- Couples a piston rod to the end plate of a ball-guided table. It must pass on push and pull but no sideways force, since rod and guide are never quite in line.
- Datum: the rod's flat end, 5.6 mm across, with an M4 thread. Fixing is a countersunk M4 x 16, head 8.96 across.
- The plate's rear face is 2 mm ahead. Its slot is 8.5 wide through the first 4.5 mm, then 12 wide for 3.5 to the front face. The slot is open below, and the plate is lowered over the coupling.
- Nothing may stand out of the plate's front face.
- 79 N push, 59 N pull, reversing every stroke.
- Indoors, dry. 6,000 a year.

A spool does this: two collars with a neck between them, hanging in the slot. I turn it from free-cutting 11SMnPb30 and nickel plate it against rust.

The neck is 7.5 mm in the 8.5 slot and the collars are 11 mm, with the front one in the 12 mm recess, so there is 0.5 mm of room on each side. The neck is 4.7 mm long around a 4.5 mm lip. Those 0.2 mm let the joint slide freely without much knock at reversal.

The rear collar is 2 mm thick and fills the gap to the plate. It pushes on about 18 mm² of lip, so 79 N gives less than 5 MPa. The front collar is 3 mm thick to hold the 90° countersink, and ends 0.3 mm below the plate's face. The collars' edges are chamfered, and the inner two lead the slot in as the plate comes down.

The model, in CadQuery:

```python
"""Floating sleeve. The face that meets the rod lies on z = 0."""

import cadquery as cq

LEAD_IN = 0.3  # chamfer on the collars' edges
BODY_L = 147
TABLE_L = 148
TABLE_REAR = 1
TABLE_FRONT = TABLE_REAR + TABLE_L
PLATE_T = 8
FORK_RECESS = 3.5
PAD_T = TABLE_FRONT - BODY_L
SLEEVE_D, SLEEVE_NECK_D, SLEEVE_HEAD, SLEEVE_PLAY, SLEEVE_BORE = 11, 7.5, 3, 0.2, 4.3
SLEEVE_NECK = PLATE_T - FORK_RECESS + SLEEVE_PLAY
SLEEVE_SINK_D = 9.2

sleeve = (
    cq.Workplane("XY")
    .circle(SLEEVE_D / 2)
    .extrude(PAD_T)
    .faces(">Z")
    .workplane()
    .circle(SLEEVE_NECK_D / 2)
    .extrude(SLEEVE_NECK)
    .faces(">Z")
    .workplane()
    .circle(SLEEVE_D / 2)
    .extrude(SLEEVE_HEAD)
)
sleeve = sleeve.edges(cq.selectors.RadiusNthSelector(-1)).chamfer(LEAD_IN)  # the inner two lead the end plate's fork in
sleeve = sleeve.faces(">Z").workplane(origin=(0, 0, 0)).cskHole(SLEEVE_BORE, SLEEVE_SINK_D, 90)

result = sleeve
```
